- Keeps a hanging wash head on its arm, yet lets it slide 2.5 mm up and down. The user removes it without tools for cleaning.
- Datum: the head's side face, with an M3 thread 5 mm deep in a flush brass insert of 4 mm diameter.
- The arm is a 3.04 mm plate, 0.1 mm away from that face. Its upright slot is 4.6 mm wide and 7.3 mm high.
- Other pins carry the head's weight of 0.6 N; this part only stops it from tipping off.
- Wet gloves, salt buffer, disinfectant.
- 1,000 needed each year.

An ordinary screw would clamp the head to the arm and stop it sliding. This one has a shoulder: a 4 mm shank that tightens against the insert and not against the arm. The shank is 3.29 mm long, the plate plus the 0.1 mm gap plus 0.15 mm, so the head stays free however hard the screw is turned. In the 4.6 mm slot the shank has 0.3 mm on each side.

The grip is 10 mm across and 6 mm long, room enough for two gloved fingers and wider than the slot. Wet gloves slip on a smooth grip, so that a screw tightened dry may not come loose by hand. This one therefore has a straight knurl of 0.8 mm pitch, 0.35 mm deep, on the 5 mm between its chamfers. The grip is turned to 9.7 mm first, and rolling then raises the ridges to 10 mm. The M3 thread ends 5 mm below the shoulder, as deep as the insert. A relief of 2.3 mm diameter beside the shoulder lets the shoulder seat fully.

Everything but the knurl is round about one axis, so it is turned from 303 bar in one set-up, in which the knurl is rolled too. That grade cuts freely and resists the buffer if it is rinsed and wiped; a cloth alone doesn't reach the bottoms of the grooves.

The part in build123d (millimetres):

```python
"""Thumbscrew."""

from build123d import *

HANG_GAP = 0.1
THICK_T = 3.04
THUMB_GRIP, THUMB_D, THUMB_H = HANG_GAP + THICK_T + 0.15, 10, 6
KNURL_COUNT, KNURL_DEPTH = 38, 0.35  # 0.8 pitch, rolled on a diameter of 9.7


def thumbscrew_profile():
    r, top = THUMB_D / 2, THUMB_GRIP + THUMB_H
    return [(0, -5), (1.1, -5), (1.5, -4.6), (1.5, -1.1), (1.15, -1.1), (1.15, 0), (2, 0), (2, THUMB_GRIP), (r - 0.5, THUMB_GRIP),
            (r, THUMB_GRIP + 0.5), (r, top - 0.5), (r - 0.5, top), (0, top)]


profile = thumbscrew_profile()

with BuildPart() as piece:
    with BuildSketch(Plane.XZ):
        Polygon(*profile, align=None)
    revolve(axis=Axis.Z)
    with BuildSketch(Plane.XY.offset(THUMB_GRIP)):  # the knurl's grooves run out on both chamfers
        with PolarLocations(THUMB_D / 2, KNURL_COUNT):
            RegularPolygon(KNURL_DEPTH, 4)
    extrude(amount=THUMB_H, mode=Mode.SUBTRACT)

result = piece.part
```
